One jaw of a hinged clamp that heats ball bearings by induction. It holds half the ferrite core and a coil. Datum, mm: hinge axis x 0, z 0; poles must touch at z 0; centre plane y 0.
- Core: round leg 14 at x 108.5, coil leg 21 × 19 at x 28, yoke 25 wide at z 27.75–39.25.
- Coil: 29 × 27, 25.5 long.
- Silicone fills the core's room; a 114 × 32 lid closes it at z 42.4.
- The covered round leg enters bores from 20 mm up, with no conducting loop round it. Ring: bore 90, 43 wide, 200 °C.
- Opposite jaw: lugs y ±11.9 to ±14.4, pin 4.92, end wall x 6.9 at z −15. Opening stops at 35°, also under 100 N at the round leg.
- Spring on the pin: 13 across, 16.7 long.
- Two 2.1 mm leads cross the hinge, clear of the silicone.
- 2,000 a year.

Because the jaw touches a ring at 200 °C and must not conduct, I mould it in glass-filled PPS. It is a cup open at the back: coil and core drop in, silicone follows, and the lid closes it.

The round limb decides the bore it can enter. It is 19.5 mm at the root and 18.8 mm at the pole, with a 1.2 mm wall that leaves over 1.1 mm of silicone round the core. Round the poles the plastic ends 0.3 mm short of the pole plane, so the ferrite meets first.

Two 3 mm lugs fit between the spring and the other jaw's lugs, with about 0.3 mm clear on each side at the axis. Their heels meet the other jaw's end wall at 35°, 15 mm from the axis. There 100 N becomes 100 × 108.5 / 15 = 720 N. The two heels share it.

The leads cross in a funnel walled off from the silicone. It narrows to 6 × 3 mm, and its mouth is rounded where they slide. That neck opens into the silicone's room at z 25, so it must be plugged round the leads with a dab of non-slump silicone before the pour, or the funnel fills and grips them.

The model, in CadQuery:

```python
"""Moving jaw. Here x starts at the jaw's hinge end, so the hinge axis lies at x -6.5."""

from math import cos, radians, sin, tan
import cadquery as cq

JAW_L, JAW_T, JAW_H, JAW_R, JAW_DRAFT = 114, 32, 44, 4, 0.75
BLOCK_L, THROAT, LIMB_X, LIMB_D, POLE_PROUD = 38.5, 26, 102, 19.5, 0.3  # the limb passes an ISO 15 bore of 20
JAW_WALL, LIMB_WALL, HINGE_WALL, BOND = 1.6, 1.2, 3.4, 0.15
COIL_LEG = (21, 19)
COIL_LEG_R = 4
COIL_X = 21.5
YOKE_Z, COIL_Z, LID_Z = THROAT + JAW_WALL + BOND, POLE_PROUD + JAW_WALL, JAW_H - JAW_WALL
WELL_X, WELL_H, WELL_MOUTH, WELL_NECK, WELL_WALL = 4, 25, (3.5, 20.5), (3, 6), 1
LINK_Y = 7
HINGE_X, LUG_R, LUG_RISE, OPENING = -6.5, 5.5, 22, 35
MOVING_LUGS = (8.6, 11.6)
PIN_BORE = 5
HEEL_R, HEEL_Z, HEEL_BACK = 2, 15, 8


def slant(height, angle):
    return height * tan(radians(angle))


def jaw_inset(z):
    return slant(JAW_H - z, JAW_DRAFT)


def heel_centre():
    """The heel's centre from the hinge, turned back by the opening angle."""
    x, a = jaw_inset(HEEL_Z) - HINGE_X - HEEL_R, radians(OPENING)
    return x * cos(a) - HEEL_Z * sin(a), -x * sin(a) - HEEL_Z * cos(a)


def rounded_rect(length, width, radius):
    return cq.Sketch().rect(length, width).vertices().fillet(radius)


def jaw_body(inset=0):
    def from_rim(length, depth):
        rim = cq.Plane((length / 2, 0, JAW_H), (1, 0, 0), (0, 0, -1))
        outline = rounded_rect(length - 2 * inset, JAW_T - 2 * inset, JAW_R - inset)
        return cq.Workplane(rim).placeSketch(outline).extrude(depth - inset, taper=JAW_DRAFT)

    yoke = from_rim(JAW_L, JAW_H - THROAT).faces("<Z").edges().fillet(3 - inset)
    coil_block = from_rim(BLOCK_L, JAW_H - POLE_PROUD)
    r = LIMB_D / 2 - inset * LIMB_WALL / JAW_WALL
    limb = cq.Solid.makeCone(
        r - slant(YOKE_Z, JAW_DRAFT), r, YOKE_Z, cq.Vector(LIMB_X, 0, POLE_PROUD), cq.Vector(0, 0, 1)
    )
    return yoke.union(coil_block).union(cq.Workplane(obj=limb))


def hinge_lugs(inner, outer):
    heel_x, heel_z = heel_centre()
    lugs = (
        cq.Workplane("XZ", origin=(HINGE_X, 0, 0))
        .circle(LUG_R)
        .extrude(-JAW_T)
        # meets the other jaw's end wall when fully open
        .polyline(
            [
                (2 - HINGE_X, LUG_RISE),
                (-HEEL_BACK, 0),
                (heel_x - HEEL_R, heel_z),
                (heel_x + HEEL_R, heel_z),
                (-HINGE_X, POLE_PROUD),
                (2 - HINGE_X, POLE_PROUD),
            ]
        )
        .close()
        .extrude(-JAW_T)
        .moveTo(heel_x, heel_z)
        .circle(HEEL_R)
        .extrude(-JAW_T)
    )
    for y, side in ((inner, 1), (outer, -1)):  # drafted for both the cavity and the slide
        plane = cq.Plane((HINGE_X, y, 0), normal=(slant(1, JAW_DRAFT), side, slant(1, JAW_DRAFT)))
        lugs = lugs.intersect(cq.Workplane(plane).rect(200, 200).extrude(100))
    return lugs.mirror("XZ", union=True)


def link_well(side):
    """A funnel outside the potted room: it leads the link in, and its slack bows across the mouth."""
    mouth = rounded_rect(*WELL_MOUTH, WELL_MOUTH[0] / 2 - 0.1)
    neck = rounded_rect(*WELL_NECK, WELL_NECK[0] / 2 - 0.1)
    return (
        cq.Workplane("XY")
        .placeSketch(
            mouth.moved(cq.Location((WELL_X, 0, 0))),
            neck.moved(cq.Location((WELL_X, side * LINK_Y, WELL_H))),
        )
        .loft(ruled=True)
    )


def coil_room(side):
    # wall of the well
    mouth, neck = [
        rounded_rect(2 * (WELL_X + WELL_WALL) + depth, width + 2.4 * WELL_WALL, depth / 2)
        for depth, width in (WELL_MOUTH, WELL_NECK)
    ]
    well_wall = (
        cq.Workplane("XY")
        .placeSketch(mouth, neck.moved(cq.Location((0, side * LINK_Y, WELL_H))))
        .loft(ruled=True)
    )
    # backs the lugs and the stop
    backing = cq.Workplane("XY").rect(2 * HINGE_WALL, JAW_T).extrude(LUG_RISE, taper=JAW_DRAFT)
    return jaw_body(JAW_WALL).cut(well_wall).cut(backing)


side = -1

part = jaw_body().union(hinge_lugs(*MOVING_LUGS)).cut(coil_room(side)).cut(link_well(side))
part = part.cut(
    cq.Workplane("XY", origin=(JAW_L / 2, 0, LID_Z)).box(2 * JAW_L, 2 * JAW_T, 10, centered=(True, True, False))
)

# the link slides over this edge
mouth_x, mouth_y = WELL_MOUTH[0] / 2 + 0.2, WELL_MOUTH[1] / 2 + 0.2
part = part.edges(
    cq.selectors.BoxSelector((WELL_X - mouth_x, -mouth_y, 0), (WELL_X + mouth_x, mouth_y, 2 * POLE_PROUD))
).fillet(0.8)

# the core's wound leg, grown by a margin
margin = 1
leg = rounded_rect(COIL_LEG[0] + 2 * margin, COIL_LEG[1] + 2 * margin, COIL_LEG_R + margin)
part = part.cut(cq.Workplane("XY", origin=(COIL_X, 0, 0)).placeSketch(leg).extrude(COIL_Z))

pin = cq.Workplane("XZ", origin=(HINGE_X, 0, 0)).circle(PIN_BORE / 2).extrude(JAW_T, both=True)
result = part.cut(pin)
```
